- Top of a drone motor's rotor: it joins the magnet ring to the shaft and seats the propeller. Air must pass through it to the windings.
- Heights from the motor's mounting face.
- Shaft: 5.03 mm seat from 16.5 to 19.3, over a 7.4 mm collar.
- Steel ring: bore 25.4 mm from 14.3 to 15.9, 25.8 mm below that, and a 24.2 mm lip above, up to 16.6.
- Fourteen magnets in the ring, each a 21 degree arc, evenly spaced, between radii 11.2 and 12.9. Their tops are at 14, and they need locating.
- Windings reach 15.6, out to 9.8 mm radius.
- The propeller hub is 13 mm across and sits at 19.3, clamped with about 2 kN.
- 0.19 N m peak at 36,000 rpm. 12,000 a year.

Bore and rim decide how true the rotor runs, so both are turned in one chucking from 7075. Milling then opens the windows. The bore is 5.00 mm on a 5.03 mm seat, and the rim is 25.45 mm in a 25.4 mm ring: both are press fits. The rim goes in from below until it meets the ring's lip.

Ten spokes, 1.3 mm wide, stand in five pairs, with air windows between radii 6.6 and 11.5. Peak torque is only 16.5 N at the outer radius, under 2 N a spoke. The underside lies at 16.5 near the hub, and still clears the coils by about 0.7 mm at their outer edge.

Fourteen teeth, 0.8 mm wide, hang 1.2 mm between the magnets and space them, while the rim stops their tops. The 13 mm hub gives the propeller its full seat.

The part in CadQuery (millimetres):

```python
"""Bell."""

from math import asin, cos, degrees, radians, sin

import cadquery as cq

STATOR_H = 7
STATOR_Z = 7
POLES = 14
MAGNET_TOP, COMB_H, COMB_W = STATOR_Z + STATOR_H, 1.2, 0.8  # the bell's teeth space the magnets, and its rim stops them
RING_OD = 27.9
RING_TOP = 16.6
RIM_D = 25.4
LIP_D = 24.2
LIP_Z = 15.9
RIM_PRESS = 0.05
LEAD_IN = 0.3
BELL_UNDER, BELL_TOP, BELL_HUB_D = 16.5, 19.3, 13
BELL_RECESS = [(11.7, 15.4), (9.5, BELL_UNDER)]
SPOKE_PAIRS, SPOKE_W, SPOKE_SKEW, WINDOW_R, WINDOW_CORNER, WIDE_WINDOW = 5, 1.3, 20, (6.6, 11.5), 0.8, 32
SHAFT_D = 5


def turned(profile):
    """A solid of revolution about z from (radius, height) corners."""
    return cq.Workplane("XZ").polyline(profile).close().revolve(360, (0, 0, 0), (0, 1, 0))


def polar(r, angle):
    return r * cos(radians(angle)), r * sin(radians(angle))


def bell_windows():
    """Each pair of spokes forks from the hub round a narrow window, and a wide one lies between two pairs."""
    inner, outer = WINDOW_R
    heading = WIDE_WINDOW / 2 - SPOKE_SKEW
    middle = 180 / SPOKE_PAIRS  # the centre of the narrow window
    # distances from the axis to the two sides of a spoke
    offset = outer * sin(radians(SPOKE_SKEW))
    near, far = offset - SPOKE_W / 2, offset + SPOKE_W / 2

    a = heading + degrees(asin(near / inner))
    b = heading + degrees(asin(near / outer))
    wide = (
        cq.Workplane("XY")
        .moveTo(*polar(inner, -a))
        .threePointArc((inner, 0), polar(inner, a))
        .lineTo(*polar(outer, b))
        .threePointArc((outer, 0), polar(outer, -b))
        .close()
        .extrude(BELL_TOP)
        .edges("|Z")
        .fillet(WINDOW_CORNER)
    )

    c = heading + degrees(asin(far / outer))
    fork = far / sin(radians(middle - heading))
    narrow = (
        cq.Workplane("XY")
        .moveTo(*polar(fork, middle))
        .lineTo(*polar(outer, c))
        .threePointArc(polar(outer, middle), polar(outer, 2 * middle - c))
        .close()
        .extrude(BELL_TOP)
        .edges("|Z")
        .fillet(WINDOW_CORNER)
    )
    return wide, narrow


def bell_outside():
    rim, neck = (RIM_D + RIM_PRESS) / 2, LIP_D / 2 - 0.1
    return [(BELL_HUB_D / 2, BELL_TOP), (neck, RING_TOP), (neck, LIP_Z), (rim - 0.2, LIP_Z), (rim, LIP_Z - 0.2), (rim, MAGNET_TOP - COMB_H)]


bore = SHAFT_D / 2
bell = turned([(bore, BELL_TOP), *bell_outside(), (BELL_RECESS[0][0], MAGNET_TOP - COMB_H), *BELL_RECESS, (bore + LEAD_IN, BELL_UNDER), (bore, BELL_UNDER + LEAD_IN)])

for window in bell_windows():
    for i in range(SPOKE_PAIRS):
        bell = bell.cut(window.rotate((0, 0, 0), (0, 0, 1), i * 360 / SPOKE_PAIRS))

teeth = (
    cq.Workplane("XY", origin=(0, 0, MAGNET_TOP))
    .polarArray(RIM_D / 2, 180 / POLES, 360, POLES)
    .rect(4, COMB_W)
    .extrude(-COMB_H)
)
gaps = cq.Workplane("XY", origin=(0, 0, MAGNET_TOP)).circle(RING_OD / 2).extrude(-COMB_H).cut(teeth)

result = bell.cut(gaps)
```
